Ten a year: the rear closure of an underwater robot's pressure tube, through which every cable passes. The crew wants to see water inside before opening it.

Datum: centre of the tube's end face; x/y in mm seen from behind. Tube: Ø192, bored Ø186 for 20 mm. Eight M4 tie rods at radius 105, from 22.5°. A frame hoop, radius 96 to 114, lies 10 mm ahead of the end face.

Twelve M10 fittings, 42 mm stems with a 7 mm nut and washer, Ø20: ±66/−32, ±40/−58, ±36/20, ±72/20, ±40/54, 0/20, 0/75. One M16 at 0/−56, washer Ø30.

A magnetic key, Ø15.8, enters 20 mm at 0/50. Inside, its reed switch, 24 × 14, is centred at 8/50, 8 mm from the magnet. The electronics tray meets the cap 10 mm inside the tube: M4 at ±36/−20.

Test: 3 bar outside. It must come off without prying.

Cast acrylic lets the crew see in, does not corrode round the metal fittings and does not disturb the magnet.

The Ø222 flange is 20 mm thick for the tie rods. The tray fixes the inner face 10 mm inside the tube, so the wall at the ports is 30 mm. It rests on the tube's end face, at a mean radius of 94.5 mm, so at 3 bar its centre sees 1.25 · 0.3 · (94.5 / 30)² = 3.7 MPa. A port's edge doubles that to about 7.4 MPa, low enough for acrylic. The M10 stems still reach 12 mm through, for 7 mm of nut and washer.

The spigot is Ø185.8 and 17 mm long, with two O-rings of 3.5 mm. Ports are plain holes: threads would start cracks.

The key's seat is blind, so nothing leaks there. A 2 mm pocket behind it places the reed switch 8 mm from the magnet. Two M6 threads at radius 101 take jack screws, which press on the hoop and push the cap off.

It is turned from plate, then milled from both sides. The tools leave it matt, so both faces of the wall are polished until the crew can see through; then the cap is annealed, so that stresses from cutting don't craze it.

The part in CadQuery (millimetres):

```python
"""Rear cap. What passes through it seals on its own O-ring, and is drawn up lightly on a nylon washer."""

import math
import cadquery as cq

SIDES = (1, -1)
PITCH = {2: 0.4, 2.5: 0.45, 3: 0.5, 4: 0.7, 5: 0.8, 6: 1, 10: 1, 12: 1.5, 14: 1, 16: 1.5, 20: 1, 25: 1.5}
CLEARANCE = {2: 2.4, 3: 3.4, 4: 4.5, 5: 5.5, 6: 6.6}  # ISO 273, medium
EDGE = 0.5  # lead-in chamfer of turned pieces
OUTER_EDGE = 1
MAIN_SQUEEZED = 2.75
MAIN_GROOVE_W = 4.15
CONNECTOR = dict(stem=10, across=16, barrel=14, sleeve=18, boot=10, cable=5, nut=(16, 5), washer=(20, 10.5, 2))  # underwater panel socket and elbow plug
POWER_CONNECTOR = dict(stem=16, across=24, barrel=20, sleeve=26, boot=13, cable=10, nut=(24, 8), washer=(30, 17, 3))  # the suction motor's
AXIS_Z = 204  # main housing above the hull
TUBE_SEAT_D = 186
FLANGE_D = 222
REAR_CAP_T = 20
SPIGOT_D, SPIGOT_L, SPIGOT_GROOVES = TUBE_SEAT_D - 0.2, 17, (-7, -14)
REAR_RECESS_D, REAR_WALL = 172, 30  # at 3 bar the ports' edges stay under 8 MPa
JACK_D, JACK_R, JACK_COUNT = 6, 101, 2  # screws in these threads bear on the last hoop and push the cap off
TIE_CIRCLE = 210
TIE_COUNT = 8
REAR_PORTS = {  # across and up as seen from behind, a hand's finger apart
    "front left wheel": (-66, -32), "front right wheel": (66, -32), "rear left wheel": (-40, -58), "rear right wheel": (40, -58),
    "left bumper": (-36, 20), "right bumper": (36, 20), "tether": (-72, 20), "fluorometer": (72, 20), "brush": (-40, 54),
}
POWER_PORT = (0, -56)
CHARGE_PORT = (0, 20)
VACUUM_PORT = (40, 54)
DEPTH_PORT = (0, 75)
KEY_AT = (0, 50)
KEY_D = 16
KEY_IN = 20
KEY_MOUTH_D = 18.5
REED_SIZE, REED_CORNER_R, REED_SINK = (24, 14, 6), 3, 2  # it lies in a pocket of the rear cap
REED_OFF = 8  # along its blades from the key's axis, where the magnet gives them 5.7 mT; 1 mT is left with the key 11 out
REED_AT = (KEY_AT[0] + REED_OFF, KEY_AT[1])
REAR_FLOOR = REAR_CAP_T - REAR_WALL
DECK_Z = AXIS_Z - 4
TRAY_SCREW_X = 36
TRAY_SCREW_DROP = 16
TRAY_SCREW_D, TRAY_SCREW_GRIP = 4, 8

TRAY_SCREW_Z = DECK_Z - TRAY_SCREW_DROP - AXIS_Z
SOCKET_PORTS = [*REAR_PORTS.values(), CHARGE_PORT]
SMALL_PORTS = [*SOCKET_PORTS, VACUUM_PORT, DEPTH_PORT]

# half the section of the turned piece
cap = (
    cq.Workplane("XZ")
    .polyline([
        (SPIGOT_D / 2 - OUTER_EDGE, -SPIGOT_L),
        (SPIGOT_D / 2, -SPIGOT_L + OUTER_EDGE),
        (SPIGOT_D / 2, 0),
        (FLANGE_D / 2 - OUTER_EDGE, 0),
        (FLANGE_D / 2, OUTER_EDGE),
        (FLANGE_D / 2, REAR_CAP_T - OUTER_EDGE),
        (FLANGE_D / 2 - OUTER_EDGE, REAR_CAP_T),
        (0, REAR_CAP_T),
        (0, REAR_FLOOR),
        (REAR_RECESS_D / 2, REAR_FLOOR),
        (REAR_RECESS_D / 2, -SPIGOT_L + EDGE),
        (REAR_RECESS_D / 2 + EDGE, -SPIGOT_L),
    ])
    .close()
    .revolve(360, (0, 0, 0), (0, 1, 0))
)

# O-ring grooves of the spigot
for z in SPIGOT_GROOVES:
    cap = cap.cut(
        cq.Workplane("XY", origin=(0, 0, z))
        .circle(FLANGE_D / 2)
        .circle(TUBE_SEAT_D / 2 - MAIN_SQUEEZED)
        .extrude(MAIN_GROOVE_W)
    )

# the reed switch's pocket
cap = cap.cut(
    cq.Workplane("XY", origin=(*REED_AT, REAR_FLOOR))
    .rect(REED_SIZE[0] + 0.2, REED_SIZE[1] + 0.2)
    .extrude(REED_SINK)
    .edges("|Z")
    .fillet(REED_CORNER_R)
)

# holes from outside: ties, jack screws, ports and key
cap = (
    cap.faces(">Z")
    .workplane(origin=(0, 0, REAR_CAP_T))
    .polarArray(TIE_CIRCLE / 2, 180 / TIE_COUNT, 360, TIE_COUNT)
    .hole(CLEARANCE[4], REAR_CAP_T)
    .polarArray(JACK_R, 0, 360, JACK_COUNT)
    .hole(JACK_D, REAR_CAP_T)
    .pushPoints(SMALL_PORTS)
    .hole(CONNECTOR["stem"] + 0.2, REAR_WALL)
    .pushPoints([POWER_PORT])
    .hole(POWER_CONNECTOR["stem"] + 0.25, REAR_WALL)
    .pushPoints([KEY_AT])
    .hole(KEY_D, KEY_IN)
)

# lead-in of the key's hole
cap = cap.cut(
    cq.Workplane(
        obj=cq.Solid.makeCone(
            KEY_MOUTH_D / 2,
            0,
            KEY_MOUTH_D / 2 / math.tan(math.radians(30)),
            pnt=cq.Vector(*KEY_AT, REAR_CAP_T),
            dir=cq.Vector(0, 0, -1),
        )
    )
)

# blind threads for the tray's screws
tray_screws = [(side * TRAY_SCREW_X, TRAY_SCREW_Z) for side in SIDES]
pitch = PITCH[TRAY_SCREW_D]
cap = (
    cap.copyWorkplane(cq.Workplane("XY", origin=(0, 0, REAR_FLOOR)))
    .pushPoints(tray_screws)
    .circle((TRAY_SCREW_D - pitch) / 2)
    .cutBlind(TRAY_SCREW_GRIP + 4 * pitch)
    .pushPoints(tray_screws)
    .circle(TRAY_SCREW_D / 2)
    .cutBlind(TRAY_SCREW_GRIP + 2 * pitch)
)

result = cap
```
